The gathering augers of a sump cleaning machine turn behind a fixed cage that keeps timber and big lumps out. This is one upright of that cage. Sizes are from the auger's axis, seen from the side.

- The auger sweeps a 250 mm radius, and may bend outward by 3 mm in a jam.
- Foot: on a flat steel lip whose top is 274 mm below the axis. The lip is free from 50 to 194 mm ahead of it.
- Head: against the front face of a steel bar, 40 mm ahead of the axis and from 262 to 292 mm above it.
- Two 16 mm rods run the length of the cage on a 285 mm radius, 35° above and 10° below level at the front. They pass through and are welded.
- A lump can press on it with 10 kN, anywhere between foot and head.
- 420 a year, in abrasive slime.

The rib has to bridge from lip to bar round a turning auger, so it is an arc on the auger's own axis. Its inner radius of 264 mm leaves 14 mm to the flights, and 11 mm in a jam.

I cut it from 12 mm S235 plate rather than rolling a bar. The plate stands on edge to the load, 42 mm deep, and the laser makes both ends and both rod holes in one go. Taken as a straight beam built in over the 560 mm chord, 10 kN at the worst place, a third of the way from the head, gives 235 MPa, which is just the yield of S235. The margin comes from the arc's shape and from the rods, which pass part of the load on to the neighbouring ribs.

That moment, 0.83 kN m, is greatest where the rib meets the bar, and the bar's front face backs only 30 of its 42 mm; a head that ended there would leave the top 11 mm free above it. On 12 x 30 mm the same sum gives 461 MPa, about twice the yield, which is too much to leave to the arc and the rods. So the part of the head above 292 mm runs on as a tongue, 70 mm back over the top of the bar, which is 80 mm wide, and is welded to it with a 4 mm fillet along the side away from the machine's middle and across the tongue's end. The other side has no room for one on every rib: the innermost stands flush with the end of the bar, and another has bolt heads 5 mm beside it. The tongue pulls with 23 kN, which is about 100 MPa in 82 mm of weld. That brings back the full depth and the 235 MPa.

The foot is cut flat, 51 mm long, to sit on the lip. The head is cut upright to butt against the bar, and its tongue is flat underneath to lie on top. The rod holes are 17.5 mm, so that 16 mm rods still slide through a row of welded ribs.

CAD program (FreeCAD, mm):

```python
"""Guard rib."""

import math
import FreeCAD as App
import Part
from FreeCAD import Vector

rib_t = 12
trough_r = 262
trough_t = 12
trough_out = trough_r + trough_t
top_bar_half = 40
top_bar_z = (trough_r, trough_r + 30)
tongue_end = 30  # the head's tongue lies on the bar as far as this, and leaves 10 for the weld across its end
rod_r, rod_angles, rod_hole, rod_shift = 285, (145, 190), 17.5, 0.7  # the rods are welded to one side of their holes


def polar(r, angle):
    return r * math.cos(math.radians(angle)), r * math.sin(math.radians(angle))


def make_guard_rib():
    arc = Part.makeCylinder(rod_r + 21, rib_t).cut(Part.makeCylinder(rod_r - 21, rib_t))
    corners = [(tongue_end, 400), (-400, 400), (-400, -trough_out), (-85, -trough_out), (-85, 0), (-top_bar_half, 0), (-top_bar_half, top_bar_z[1]), (tongue_end, top_bar_z[1])]
    outline = Part.makePolygon([Vector(x, y, 0) for x, y in corners + corners[:1]])
    rib = arc.common(Part.Face(outline).extrude(Vector(0, 0, rib_t)))
    holes = [Part.makeCylinder(rod_hole / 2, rib_t + 2, Vector(*polar(rod_r - rod_shift, angle), -1)) for angle in rod_angles]
    return rib.cut(holes)


result = make_guard_rib()
Part.show(result)
```
